Between a robot's sloping body and its swinging shoulder an open wedge would invite fingers, and this piece closes the front half of it on the left; turned round, the same piece serves the right rear, so 200 are needed a year. With the shoulder's axis and the body's centre plane as datums, the body's side lies 174 mm out at 45 mm below the axis, about 168 level with it and about 143 at 45 mm above.

The shoulder's round cover, 98 mm in diameter, turns about the axis with its rim 178 mm out. The rim has an opening 56 mm wide for the upper arm, which turns with it; the arm's inner side lies about 188 mm out there. A 22 mm hub passes through a 25 mm hole in the body. The body splits into front and rear shells in the plane of the axis, and either shell must come off with the arm's drive left in place.

A full ring would lock the two shells together around the hub. Half a ring, bonded to its own shell and ending 0.25 mm short of the split, comes away with it.

Its foot has to follow a body that curves both ways, so I have it sintered in PA12 and painted white. No tool is needed, and the foot takes the body's shape with 0.15 mm left for glue and paint.

The ring is 90 mm across, so the 98 mm shoulder cover overhangs it. It ends 177 mm out, which leaves a 1 mm running gap, too small for a finger. At the rim's opening for the arm the ring alone fails: about 11 mm stays open between ring and arm, and a finger can get in beside a moving arm. A taller ring would stand inside the cover and catch on it when a shell comes off. So I ask the designer of the upper arm's inner half for a lip, 55 mm wide and in line with the cover's wall, that fills this opening from the arm back to 178 mm out. It turns with the arm, has 0.5 mm of room at each side of the opening, and leaves the same 1 mm to the ring. The arm as drawn still lacks this lip, and must have it before the robot is built. The ring's own height grows from about 3 mm below the axis to about 34 above it.

The wall is 2.5 mm thick. That alone is a poor edge to glue, so a flange of nearly the same thickness lies on the body and reaches 14 mm inward from the outside. Its 62 mm opening stays far from the hub.

CAD program (FreeCAD, mm):

```python
"""Left socket half, where it sits in the robot: x runs from the body's centre plane (left is -x), y from the split (front is -y), z from the floor. The shoulder's axis lies at z = 1167.76."""

import math

import FreeCAD as App
import Part
from FreeCAD import Vector

THICK = 4.76
SHELL = 2.5
FORM_DRAFT = 3
SEAM = 0.25
GLUE = 0.1
TORSO = [(0, 281, 330, 3.5), (155, 281, 330, 3.5), (193, 275, 322, 3.5), (234, 266, 307, 3.4), (275, 251, 284, 3.3), (317, 232, 254, 3.2), (358, 211, 220, 3.1),
         (399, 190, 186, 3), (440, 173, 156, 3), (478, 161, 135, 3), (505, 158, 130, 3), (550, 158, 130, 3), (605, 163, 132, 3), (728, 177, 138, 3),
         (831, 187, 143, 3), (930, 191, 145, 3), (1010, 184, 142, 3), (1090, 174, 138, 3), (1142, 174, 138, 3), (1170, 167, 131, 2.9), (1196, 154, 122, 2.7),
         (1222, 137, 111, 2.5), (1245, 120, 100, 2.3), (1263, 102, 90, 2.15), (1290, 75, 75, 2), (1320, 48, 54, 2)]
STATION = 15  # between the sections of its loft
GAP_LOW = 155
GAP_HIGH = 190
COLLAR_TOP = 1290
SHOULDER_X = (178, 235)
SOCKET_D = 90
SOCKET_FLANGE = 14
DECK_TOP = GAP_HIGH + THICK
UPRIGHT_L = 952
TOP_Z = DECK_TOP + UPRIGHT_L
DRIVE = (84, 42, 46)
SHOULDER_Z = TOP_Z + DRIVE[1] / 2


def between(rows, z):
    """The row at height z, on curves that pass through the given rows and never overshoot them."""
    rates = [[(v - u) / (b[0] - a[0]) for u, v in zip(a, b)] for a, b in zip(rows, rows[1:])]
    slopes = [rates[0], *([2 * p * q / (p + q) if p * q > 0 else 0 for p, q in zip(a, b)] for a, b in zip(rates, rates[1:])), rates[-1]]
    k = min(max(sum(r[0] <= z for r in rows) - 1, 0), len(rows) - 2)
    h = rows[k + 1][0] - rows[k][0]
    t = (z - rows[k][0]) / h
    return [(1 + 2 * t) * (1 - t) ** 2 * a + t * (1 - t) ** 2 * h * p + t * t * (3 - 2 * t) * b + t * t * (t - 1) * h * q for a, b, p, q in zip(rows[k], rows[k + 1], slopes[k], slopes[k + 1])]


def torso_row(z):
    return between(TORSO, z)[1:]


def oval(a, b, n, angle):
    """A point on an oval of half sizes a and b and fullness n."""
    c, s = math.cos(math.radians(angle)), math.sin(math.radians(angle))
    r = (abs(c) ** n + abs(s) ** n) ** (-1 / n)
    return a * r * c, b * r * s


def skin_point(z, angle):
    """On the front half of the skin: angle 0 is the right seam, 90 the front. The flanks lean in by the forming draft."""
    a, b, n = torso_row(z)
    x, y = oval(1, b, n, angle)
    return Vector((a - math.tan(math.radians(FORM_DRAFT)) * y) * x, -y, z)


def skin_normal(z, angle):
    n = (skin_point(z + 1, angle) - skin_point(z - 1, angle)).cross(skin_point(z, angle + 0.1) - skin_point(z, angle - 0.1))
    n.normalize()
    return n


def under_skin(z, angle, depth):
    """The point at height z that lies depth under the skin (over it, if negative)."""
    n = skin_normal(z, angle)
    return skin_point(z, angle) - Vector(n.x, n.y, 0) * (depth / (1 - n.z**2))


def spline(points):
    curve = Part.BSplineCurve()
    curve.interpolate(Points=points, Parameters=[float(k) for k in range(len(points))])
    return curve.toShape()


def skin_section(z, depth):
    """The whole outline at z."""
    front = [under_skin(z, 7.5 * k, depth) for k in range(25)]
    front[0], front[-1] = Vector(front[0].x, 0, z), Vector(front[-1].x, 0, z)
    return Part.Wire([spline(front), spline([Vector(-p.x, -p.y, z) for p in front])])


def skin(depth=0):
    """The torso as a solid, depth under its skin, from below the skirt to above the collar."""
    sections = [skin_section(k * STATION, depth) for k in range(GAP_LOW // STATION - 1, COLLAR_TOP // STATION + 2)]
    return Part.makeLoft(sections, True, False, False, 8)


INWARD = Vector(1, 0, 0)
hub = Vector(-SHOULDER_X[0], 0, SHOULDER_Z)  # the shoulder hub passes at the seam

rim = hub + INWARD
socket = Part.makeCylinder(SOCKET_D / 2, 50, rim, INWARD)
socket = socket.cut(Part.makeCylinder(SOCKET_D / 2 - SOCKET_FLANGE, 50, rim, INWARD))

# leaves a flange on the skin, for the bond
hollow = Part.makeCylinder(SOCKET_D / 2 - SHELL, 50, rim, INWARD).cut(skin(-SHELL))
socket = socket.cut(hollow)

behind = Part.makeBox(100, 100, 100, Vector(rim.x - 25, -SEAM, rim.z - 50))
socket = socket.cut(behind)
socket = socket.cut(skin(-1.5 * GLUE))

result = socket
Part.show(result)
```
